An earth terminal stands on a 35 mm top-hat rail and must be drawn down hard for a good contact. This part grips the rail. Heights are from the rail's face, distances from its middle.
- Rail: lips 1 mm thick, edges at ±17.5, trough walls at ±13.5. Screw heads in the trough reach up to −3.4.
- The terminal's brass foot, 6 mm thick, stands on both lips.
- An M3 screw comes down through the foot to a nut of 9.6 × 6 × 3 mm, its long side along the rail, at heights 3.5 to 6.5. The nut must pull this part upward.
- Torque 0.5 N·m, so the pull is about 0.5 / (0.2 × 0.003) = 833 N.
- Pegs of 2.7 mm cross beside the foot at ±6.5, height 13.
- Case: 10.2 mm inside width, ends at ±21.3.
- The terminal slides on from the rail's end.
- 2,000 a year; condensation possible.

Pulling evenly on both lips takes a hook at each corner, so the claw is a stirrup: two cheeks astride the foot, joined by a web under it. It is laser cut from 1.5 mm S355, folded and zinc plated.

Each cheek has two hooks that reach 2.5 mm behind the lips. The nut lies across both cheeks in slots and bears on their upper edges, so one screw loads all four hooks with 208 N each.

The neck outside each lip is the weakest section, 3.05 × 1.5 mm. The lip's load acts 3.3 mm from its middle: 208 × 3.3 / 2.33 + 208 / 4.6 = 340 MPa. S235 would yield there; S355 just holds.

With the hooks drawn up, the web's underside is 3.0 mm below the rail's face, 0.4 mm above the screw heads. A loose claw can sink 1 mm and strike them, so the screw is eased by only half a turn, 0.25 mm, while the terminal slides on. The cheeks stop at height 10, below the pegs. They stand 6.4 mm apart, which leaves 0.2 mm on each side of the foot.

The model, in build123d:

```python
"""Earth claw. Astride the foot. A nut across its cheeks draws four hooks up behind the rail's lips, EN 60715."""

from build123d import *

RAIL_W = 35
RAIL_T = 1
FOOT_BACK = 4
RIB, ROOT = 1.2, 0.4  # the case's walls, and the radius of the cheeks' corners
PLAY = 0.25
EARTH_W = 12.6
EARTH_H = 45
EARTH_FOOT_T = 6
CLAW_WEB, CLAW_TOP, CLAW_REACH, CLAW_NUT, CLAW_NUT_Z = 10, 10, 2.5, (9.6, 6, 3), 3.5
LINK_T = 1.5
LINK_GAP = 0.2
UNDER = (Align.CENTER, Align.CENTER, Align.MAX)
RIGHT = (1, 0, 0)


def bent(points, t, plane=Plane.XY, radius=None):
    """The section of a sheet of thickness t that is bent along a middle line."""
    with BuildSketch(plane) as section:
        with BuildLine():
            FilletPolyline(*points, radius=radius or 1.5 * t)
        trace(line_width=t)
    return section.sketch


def flipped(points):
    """The mirror image of a line of points."""
    return [(-x, y) for x, y in reversed(points)]


def both_sides(points):
    """A line of points on the right, carried on by its mirror image."""
    return [*points, *flipped(points)]


def stirrup(inside, side, holes, bend=LINK_T, seats=(), seat_radius=0, corner=1.5):
    """Two cheeks with the (y, z) outline side, folded from a web that lies beyond the outline's first edge. seats: corners with a radius of their own."""
    start, end = (Vector(0, *corner) for corner in side[:2])
    across_web, x, middle = Plane(start, RIGHT, end - start), inside + LINK_T / 2, bend + LINK_T / 2
    with BuildPart() as part:
        with BuildSketch(Plane.YZ.offset(inside)) as cheek:
            Polygon(*side, align=None)
            for at in side[2:]:
                fillet(cheek.vertices().sort_by_distance(at)[0], seat_radius if at in seats else corner)
            for at, d in holes:
                with Locations(at):
                    Circle(d / 2, mode=Mode.SUBTRACT)
        extrude(amount=LINK_T, dir=RIGHT)
        mirror(about=Plane.YZ)
        extrude(bent(both_sides([(x, -0.2), (x, middle)]), LINK_T, across_web, middle), (end - start).length, dir=across_web.z_dir)
    return part.part


throat, tip, end = RAIL_W / 2 + 0.5, RAIL_W / 2 - CLAW_REACH, EARTH_H / 2 - RIB - PLAY
*side, last = both_sides([(CLAW_WEB / 2, 0), (CLAW_WEB / 2, RAIL_T), (throat, RAIL_T), (throat, -RAIL_T), (tip, -RAIL_T), (tip, -FOOT_BACK),
                          (end, -FOOT_BACK), (end, CLAW_TOP / 2), (CLAW_WEB, CLAW_TOP)])
with BuildPart() as claw:
    add(stirrup(EARTH_FOOT_T / 2 + LINK_GAP, [last, *side], [], corner=ROOT))
    with Locations((0, 0, CLAW_NUT_Z + CLAW_NUT[2])):
        Box(EARTH_W, CLAW_NUT[1] + 2 * PLAY, CLAW_NUT[2] + PLAY, align=UNDER, mode=Mode.SUBTRACT)

result = claw.part
```
